A robot's hand tilts between two cheeks. On one side, this part carries the hand in the cheek's bearing and also holds the bearings of a fast shaft on the same axis. Distances run outward from the hand's middle.

- Hand: 46 bore from 40 to 56, outer face at 56, six M4 threads on circle 55. A gear inside ends at 32.
- Shaft bearings, 10 × 26 × 8, sealed on both sides: at 36 to 44 and 64 to 72, with a loose spacer between.
- Cheek bearing, 65 × 80 × 7: at 65 to 72.
- Cheek seal for a 70 shaft: at 59.5 to 64.5. Coolant reaches it.
- A flat cap at 72 has to clamp the bearing rings.

Grease must stay in the hand. The cheek bearing carries about 300 N; the tilt runs at 412°/s. 1,200 a year.

Everything here is round and on one axis, with three bearing fits and a seal track, so it is a turned part. C45 alone, at about 200 HV, is too soft for the seal's track, which wants 45 HRC, or about 450 HV. The plating must therefore be chemical nickel, of about 500 HV: it gives the lip a hard track and keeps the coolant off the steel. Only the bearings' seats stay bare.

A spigot of 45.96 enters the hand, with an O-ring groove from 48 to 51.4 to hold the grease. Next comes a 70 collar as the seal's track, with a tapered edge that leads it into the lip, and then the 65 seat for the cheek bearing.

Inside, one 26 bore takes both shaft bearings in line. It ends at 36 on a shoulder with a 22 hole. The inner end stops at 33, 1 clear of the gear.

The outer end stops at 71.6, 0.4 short of the bearings. The cap therefore presses on their rings and not on this part. Six 4.5 holes let the M4 screws through to the hand. They lie outside the O-ring, and coolant that creeps in between collar and hand could pass through them behind the cheek seal. So the collar's face goes onto the hand with flange sealant.

CAD program (CadQuery, mm):

```python
"""Bearing seat."""

import cadquery as cq

CLEAR = {2: 2.4, 3: 3.4, 4: 4.5, 5: 5.5, 6: 6.6, 8: 9, 10: 11}
LEAD = 0.5  # lead-in of most seats
PLAY = 0.04  # comes off each spigot
GROOVE_DEEP = 2
GROOVE_WIDE = 3.4
CHEEK_BEARING, CHEEK_SEAL = (65, 80, 7), (70, 78, 5)
BODY_HALF = 56
SEAT_PILOT = 46
SEAT_THREADS_PCD = 55
SHAFT_BEARING, SHAFT_BEARINGS_AT = (10, 26, 8), (36, 64)
SEAT_FROM = 33
SEAT_COLLAR = CHEEK_SEAL[0]
CAP_FROM = SHAFT_BEARINGS_AT[1] + SHAFT_BEARING[2]
CAP_NIP = 0.4  # the seat ends so far short of the bearings, so that the cap clamps their rings
SEAT_COLLAR_TO, SEAT_TO = CAP_FROM - CHEEK_BEARING[2], CAP_FROM - CAP_NIP
SEAT_GROOVE = 48

# (radius, height)
SEAT_PROFILE = [
    (11, SEAT_FROM),
    (22, SEAT_FROM),
    ((SEAT_PILOT - PLAY) / 2, SEAT_FROM + 1),
    ((SEAT_PILOT - PLAY) / 2, BODY_HALF),
    (SEAT_COLLAR / 2 - 1, BODY_HALF),
    (SEAT_COLLAR / 2, BODY_HALF + 2),
    (SEAT_COLLAR / 2, SEAT_COLLAR_TO),
    (CHEEK_BEARING[0] / 2, SEAT_COLLAR_TO),
    (CHEEK_BEARING[0] / 2, SEAT_TO - LEAD),
    (CHEEK_BEARING[0] / 2 - LEAD, SEAT_TO),
    (SHAFT_BEARING[1] / 2 + LEAD, SEAT_TO),
    (SHAFT_BEARING[1] / 2, SEAT_TO - LEAD),
    (SHAFT_BEARING[1] / 2, SHAFT_BEARINGS_AT[0]),
    (11, SHAFT_BEARINGS_AT[0]),
]

root = SEAT_PILOT / 2 - GROOVE_DEEP

groove = (
    cq.Workplane("XY", origin=(0, 0, SEAT_GROOVE))
    .circle(SEAT_PILOT / 2)
    .circle(root)
    .extrude(GROOVE_WIDE)
)

bolts = (
    cq.Workplane("XY", origin=(0, 0, BODY_HALF))
    .polarArray(SEAT_THREADS_PCD / 2, 0, 360, 6)
    .circle(CLEAR[4] / 2)
    .extrude(SEAT_TO - BODY_HALF)
)

result = (
    cq.Workplane("XZ")
    .polyline(SEAT_PROFILE)
    .close()
    .revolve(360, (0, 0, 0), (0, 1, 0))
    .cut(groove)
    .cut(bolts)
)
```
